A sealed plastic hull has to breathe when it goes from a hot jetty into cold water. A bought membrane vent does that, and it needs a mount that protects it from ropes, feet and hands; allow 200 N from any side.

The vent has an M12 x 1.5 shank 8 mm long, a 23 mm flange with an O-ring under it, and a 16 mm hexagon. It stands 6.5 mm above its seat.

On the deck there is a round recess, 47 mm across at its floor, with a 14 mm hole in the centre. Three M3 inserts sit round it on a 36 mm circle, the first at 90°. Their heads are 7 mm across and stand 1.6 mm above the floor. A soft gasket, 28.5 mm outside and 15 mm inside, fills that gap between them. Salt water, always outdoors. 500 a year.

The vent is a small plastic part, so the mount surrounds it with metal. The ring is turned from 316 bar, which needs no coating to live in salt water.

A 42 x 3 mm flange rests on the three insert heads and clamps the gasket to 1.6 mm. Its three 3.4 mm screw holes lie outside the gasket, so they can't leak into the hull.

The vent screws into a floor 9 mm thick, which holds its 8 mm shank with 1 mm to spare. Above that a 30 mm collar with a 24 mm bore rises to 16 mm. The vent's top is at 15.5 mm, so a foot or a rope meets steel first. The bore leaves 2.8 mm at the hexagon's corners for a thin socket.

A closed cup would hold water round the vent until it is tipped out. The cup is 7 mm deep and the vent stands 6.5 mm in it, so spray or rain could cover the vent whole, and a membrane under water passes no air: the ring would stop the hull from breathing. So three slots 4 mm wide are milled through the collar, from its rim down to the cup's floor, at 30°, 150° and 270°, between the screws. They drain the cup, and are too narrow for a finger or a rope. They leave the collar as three arcs, each 24 mm long and 3 mm thick. 200 N across the rim of one arc bends it with about 40 MPa, a fifth of the yield strength of 316.

The model, in CadQuery:

```python
"""Vent ring."""

import math
import cadquery as cq

VENT_D = 42
VENT_PCD = 36
CLEARANCE_HOLE = {2.5: 2.9, 3: 3.4, 4: 4.5, 5: 5.5}  # ISO 273, medium
VENT_FLANGE, VENT_COLLAR_D, VENT_BORE = 3, 30, 24
VENT_HEIGHT, VENT_FLOOR, VENT_THREAD = 16, 9, 12  # M12 x 1.5 membrane vent
DRAIN_SLOTS, DRAIN_WIDTH = 3, 4  # keep water from standing over the membrane


def ring_of(count, diameter, start=0):
    """Points spaced evenly on a circle."""
    turns = [math.radians(start + 360 * k / count) for k in range(count)]
    return [(diameter / 2 * math.cos(t), diameter / 2 * math.sin(t)) for t in turns]


VENT_SCREWS = ring_of(3, VENT_PCD, 90)

collar, bore = VENT_COLLAR_D / 2, VENT_BORE / 2
ring = (
    cq.Workplane("XZ")
    .polyline([
        (VENT_THREAD / 2, 0), (VENT_D / 2, 0), (VENT_D / 2, VENT_FLANGE), (collar, VENT_FLANGE),
        (collar, VENT_HEIGHT - 1), (collar - 1, VENT_HEIGHT),
        (bore + 0.5, VENT_HEIGHT), (bore, VENT_HEIGHT - 0.5), (bore, VENT_FLOOR), (VENT_THREAD / 2, VENT_FLOOR),
    ])
    .close()
    .revolve(360, (0, 0, 0), (0, 1, 0))
)
ring = (
    ring.copyWorkplane(cq.Workplane("XY", origin=(0, 0, VENT_FLANGE)))
    .pushPoints(VENT_SCREWS)
    .hole(CLEARANCE_HOLE[3], VENT_FLANGE)
)
slots = (  # drain slots, between the screws
    cq.Workplane("XY", origin=(0, 0, VENT_FLOOR))
    .polarArray((collar + bore) / 2, 30, 360, DRAIN_SLOTS)
    .rect(collar - bore + 2, DRAIN_WIDTH)
    .extrude(VENT_HEIGHT)
)

result = ring.cut(slots)
```
